Design the hand-turned sleeve that locks a folding drone arm in its open position, without play. Measure outward along the arm from the large end of the fork's nose.

The nose is a cone, 63.2 mm across at 0, narrowing at 10 degrees a side until 8 mm. Its axis lies 0.1 mm below the arm's, so that the sleeve can pull the arm down on its seat. The arm carries an M60 x 2 external thread from 9 to 26 mm and is a smooth 56 mm beyond 27 mm. A bolt head at 50 mm is the outward stop. To fold the arm, the sleeve must clear the nose completely. It must not shake loose; an O-ring, 56 x 2 mm, is available for drag.

At full thrust the cone takes about 7 kN, crosswise. With the arm folded, the sleeve lies in a channel 80 mm wide. Users wear wet gloves. We build 1,200 a year.

Everything that works here is round and shares one axis, so the sleeve is turned from 6061 tube and only its grip is milled.

The skirt is bored to the nose's 10 degree angle, 0.2 mm wider than the nose. With the nose 0.1 mm low, it bears on the underside of the cone, and tightening draws the arm down. The sleeve is 40 mm long, which leaves 10 mm to the bolt head: five turns, and 2 mm clear of the 8 mm nose.

The thread runs from 10 to 28 mm and ends in a relief. Beyond it a lip of 56.3 mm guides the sleeve on the smooth part, and a groove there holds the O-ring that drags against unscrewing.

Outside it is 78 mm across, with twelve flutes 5 mm deep for gloved fingers. They stop 11 mm short of the mouth, so the loaded skirt keeps its full wall, and 4 mm remains outside the thread.

CAD program (build123d, mm):

```python
"""Lock sleeve."""

import math
from build123d import *

NOSE_D = 63.2
NOSE_CONE = 10
NOSE_DROP = 0.1
LOCK_D = 60
NUT_D = 78
NUT_L = 40
SKIRT_D = NOSE_D + 2 * NOSE_DROP
SKIRT_L = 9
NUT_RELIEF, NUT_LIP, NUT_GROOVE = (60.6, 28, 32), 56.3, (59.3, 34.5, 2.65)  # the groove's 56 x 2 O-ring drags on the arm's smooth part
FLUTES, FLUTE_D, FLUTE_DEPTH, FLUTE_L = 12, 15, 5, 29
DOWN = (Align.CENTER, Align.CENTER, Align.MAX)


def tan(a):
    return math.tan(math.radians(a))


def half_section(points, plane=Plane.XZ):
    """The half section of a turned piece, from (radius, height) corners."""
    with BuildSketch(plane) as section:
        Polygon(*points, align=None)
    return section.sketch


def bore(d, depth):
    """A hole down from each current location."""
    Cylinder(d / 2, depth, align=DOWN, mode=Mode.SUBTRACT)


NUT_OUTSIDE = [(NUT_D / 2 - 1, 0), (NUT_D / 2, 1), (NUT_D / 2, NUT_L - 2), (NUT_D / 2 - 2, NUT_L)]
NUT_INSIDE = [(NUT_LIP / 2 + 0.4, NUT_L), (NUT_LIP / 2, NUT_L - 0.4), (NUT_LIP / 2, NUT_RELIEF[2]), (LOCK_D / 2, NUT_RELIEF[2]), (LOCK_D / 2, SKIRT_L + 0.1), (SKIRT_D / 2 - SKIRT_L * tan(NOSE_CONE), SKIRT_L), (SKIRT_D / 2 - 0.6 * tan(NOSE_CONE), 0.6), (SKIRT_D / 2 + 0.5, 0)]

with BuildPart() as nut:
    revolve(half_section(NUT_OUTSIDE + NUT_INSIDE))
    with Locations((0, 0, NUT_RELIEF[2])):
        bore(NUT_RELIEF[0], NUT_RELIEF[2] - NUT_RELIEF[1])
    with Locations((0, 0, NUT_GROOVE[1] + NUT_GROOVE[2])):
        bore(NUT_GROOVE[0], NUT_GROOVE[2])
    with Locations((0, 0, NUT_L)), PolarLocations(NUT_D / 2 - FLUTE_DEPTH + FLUTE_D / 2, FLUTES):
        bore(FLUTE_D, FLUTE_L)

result = nut.part
```
